The narrow front wall of a sheet steel control cabinet closes the space before a lifting column and carries one signal socket. Everything is measured from the column's axis at floor level.

- The side walls' front flanges offer inner faces at x -120. They are flat from y ±203 inward to ±171.
- The side walls' top flanges have their undersides at z 855.
- The deck's top is at z 130.
- The lid lies at z 857 and starts at x -100.
- The column's foot plate reaches x -100.
- Socket at y -130, z 765: body Ø25, two M3 screws at (-145, 780) and (-115, 750), driven from outside with no access behind.
- Load: knocks from feet and cartons.
- The wall becomes part of a welded, powder-coated shell.
- Needed: 300 a year.

The wall goes behind the side flanges, where a 406 mm width just fills the space between their bends. That gives a 32 mm lap on each side for spot welds, and the sheet's own long edges are hidden.

At the top the sheet turns back by 26 mm, with a 6 mm inside radius. This return stiffens the edge, lies under the side walls' top flanges, and runs 6 mm under the front of the lid, 2 mm below it. At the bottom it simply ends at the deck.

I take 2 mm DC01: it spot welds and bends easily, and behind the wall 18 mm remain to the column's foot plate.

The socket gets a 26 mm hole and two self-clinching M3 nuts, because the screws come from outside only. Laser cutting makes outline and holes in one go. The edges are broken 0.3 mm, then one bend finishes the part.

The part in OpenSCAD (millimetres):

```openscad
/* Cabinet front. */

$fn = 96;

EDGE_BREAK = 0.3;
CLINCH_SHANK = 4.2;  // self-clinching nut, M3
DECK_Z = 130;
FRONT_X = -122;
CABINET_W = 426;
TOP_Z = 857;
SKIN_T = 2;
SKIN_R = 8;
WRAP_R = 6;
FRONT_RETURN = 28;
FRONT_SOCKET = [-130, 765];  // y, z
SOCKET_D = 26;
SOCKET_SCREW = 15;
WRAP_W = CABINET_W - 2 * (SKIN_R + SKIN_T);

BEND_R = WRAP_R + SKIN_T;  // outside of the bend
BEND_X = FRONT_X + SKIN_T + BEND_R;
BEND_Z = TOP_Z - SKIN_T - BEND_R;
eps = 0.01;

// Sections across the sheet, at their distance from the bend's axis
module core() {
    translate([WRAP_R + SKIN_T / 2, 0])
        square([SKIN_T - 2 * EDGE_BREAK, WRAP_W], center = true);
}

module section() {
    hull() {
        core();
        translate([WRAP_R + SKIN_T / 2, 0])
            square([SKIN_T, WRAP_W - 2 * EDGE_BREAK], center = true);
    }
}

// A flat flange that leaves the bend along -y, with its far edges broken
module flange(length) {
    rotate([90, 0, 0])
        hull() {
            linear_extrude(length - EDGE_BREAK) section();
            linear_extrude(length) core();
        }
}

module wrap() {
    translate([BEND_X, 0, BEND_Z])
        rotate([90, 0, 0]) {
            rotate([0, 0, 90]) {
                rotate_extrude(angle = 90) section();
                flange(FRONT_X + FRONT_RETURN - BEND_X);
            }
            rotate([0, 0, 180])
                mirror([0, 1, 0])
                    flange(BEND_Z - DECK_Z);
        }
}

// Looks out of the front face
module on_front(y, z) {
    translate([FRONT_X + SKIN_T, y, z])
        rotate([90, 0, -90])
            children();
}

module hole(d) {
    translate([0, 0, -SKIN_T - eps])
        cylinder(d = d, h = SKIN_T + 2 * eps);
}

module socket_holes() {
    hole(SOCKET_D);
    for (side = [1, -1])
        translate([side * SOCKET_SCREW, side * SOCKET_SCREW, 0])
            hole(CLINCH_SHANK);
}

difference() {
    wrap();
    on_front(FRONT_SOCKET[0], FRONT_SOCKET[1]) socket_holes();
}
```
